This is the narrow housing beside a camera pedestal's drive cover. It holds the mains inlet and the controller; 150 a year.

Datum: middle of its footprint on the deck; x right toward the drive cover, y back, z up, in mm.
- Left wall: M4 screws go through into blocks inside, at y −32 and −8, z 7.
- Back wall: a snap-in mains inlet needs an opening 27.5 wide and 47.5 high, centred at z 34. It reaches 32 inward.
- Right wall: a cable bush for a 28 hole at y 38.5, z 73; an earth stud for a 4 hole at y 29, z 49.
- From above, a socket panel goes in, with a 72 × 62 board hanging upright under it, 72 along y.

The room is 48 wide, 125 long and 100 high. The deck closes the bottom. Mains inside means that the housing must be earthed and take a careless kick.

With the deck below and a panel above, only four walls are needed, and a length of box section gives them without a seam. I saw 45 × 120 mm 6063-T6 section with 2 mm walls to 97 mm, then mill the openings.

The length follows from what stands in line: the 72 mm board and the 32 mm inlet make 104 mm, and the inside measures 116 mm. The width leaves 41 mm for sockets and board.

The inlet's opening lies midway across the back wall, clear of the 6 mm outside corners. The bush's 28 mm hole is near the back of the right wall, beyond the board, so wires can turn into the drive cover.

Two 4.5 mm holes low in the left wall take the fixing screws, and a 4 mm hole in the right wall takes the earth stud. The closed section keeps its shape when kicked, better than a folded box with open corners.

The part in build123d (millimetres):

```python
"""Side box."""

from collections import namedtuple
from build123d import *

LEG_H = 40
LEG_Z = 125
PLATE_T = 10
DOLLY_PLATE_Z = LEG_Z + LEG_H
BASE_PLATE_Z = DOLLY_PLATE_Z + PLATE_T
DECK_Z = BASE_PLATE_Z + PLATE_T  # everything in the foot stands on this face
BLOCK_SIDE = 14
BLOCK_HOLE = 5
SIDE_W, SIDE_L, SIDE_H, SIDE_WALL, SIDE_CORNER, SIDE_Y = 45, 120, 97, 2, 6, -31
SIDE_BLOCKS = (-68, -44)
WIRE_WINDOW = (7.5, 258, 28)  # between the two boxes: y, z, diameter
INLET_Z, INLET_CUT = 219, (27.5, 47.5)  # IEC 60320 C14 with fuse and switch
SIDE_EARTH = (-2, 234)
RIGHT = (1, 0, 0)
LEFT = (-1, 0, 0)
LOW = (Align.CENTER, Align.CENTER, Align.MIN)
CUT = Mode.SUBTRACT
CLEARANCE = {3: 3.4, 4: 4.5, 5: 5.5, 6: 6.6, 8: 9}
STUD_HOLE = 4


def block(x0, x1, y0, y1, z0, z1, r=0, mode=Mode.ADD):
    """A box with upright corners of radius r."""
    with BuildSketch(Plane.XY.offset(z0)) as outline:
        with Locations(((x0 + x1) / 2, (y0 + y1) / 2)):
            RectangleRounded(x1 - x0, y1 - y0, r) if r else Rectangle(x1 - x0, y1 - y0)
    extrude(outline.sketch, z1 - z0, mode=mode)


def rod(at, along, d, length, mode=Mode.ADD):
    with Locations(Plane(at, z_dir=along)):
        Cylinder(d / 2, length, align=LOW, mode=mode)


Bore = namedtuple("Bore", "at along d depth pitch sink blind", defaults=(0, 0, False))


def clear(at, along, size, depth):
    return Bore(at, along, CLEARANCE[size], depth)


def drilled_depth(hole):
    """A blind thread is drilled three pitches deeper than it is tapped."""
    return hole.depth + 3 * hole.pitch * hole.blind


def drill(holes):
    for hole in holes:
        r, core, deep = hole.d / 2, (hole.d - hole.pitch) / 2, drilled_depth(hole)
        mouth = [(hole.sink / 2, 0), (r, hole.sink / 2 - r)] if hole.sink else [(r, 0)]
        floor = [(core, hole.depth), (core, deep)] * bool(hole.pitch) + [(0, deep + 0.6 * core)] if hole.blind else [(0, deep)]
        section = Face(Wire.make_polygon([(x, 0, z) for x, z in [(0, 0), *mouth, (r, hole.depth), *floor]]))
        add(Plane(hole.at, z_dir=hole.along) * Solid.revolve(section, 360, Axis.Z), mode=CUT)


SIDE_BOX_HOLES = [clear((-SIDE_W / 2, y + BLOCK_HOLE - SIDE_Y, BLOCK_SIDE / 2), RIGHT, 4, SIDE_WALL) for y in SIDE_BLOCKS]
SIDE_BOX_HOLES += [Bore((SIDE_W / 2, SIDE_EARTH[0] - SIDE_Y, SIDE_EARTH[1] - DECK_Z), LEFT, STUD_HOLE, SIDE_WALL)]

with BuildPart() as box:
    block(-SIDE_W / 2, SIDE_W / 2, -SIDE_L / 2, SIDE_L / 2, 0, SIDE_H, SIDE_CORNER)
    block(SIDE_WALL - SIDE_W / 2, SIDE_W / 2 - SIDE_WALL, SIDE_WALL - SIDE_L / 2, SIDE_L / 2 - SIDE_WALL, 0, SIDE_H, SIDE_CORNER - SIDE_WALL, CUT)
    rod((SIDE_W / 2, WIRE_WINDOW[0] - SIDE_Y, WIRE_WINDOW[1] - DECK_Z), LEFT, WIRE_WINDOW[2], SIDE_WALL, CUT)
    with BuildSketch(Plane.XZ.offset(-SIDE_L / 2)):
        with Locations((0, INLET_Z - DECK_Z)):
            RectangleRounded(*INLET_CUT, 2)
    extrude(amount=SIDE_WALL, mode=CUT)
    drill(SIDE_BOX_HOLES)

result = box.part
```
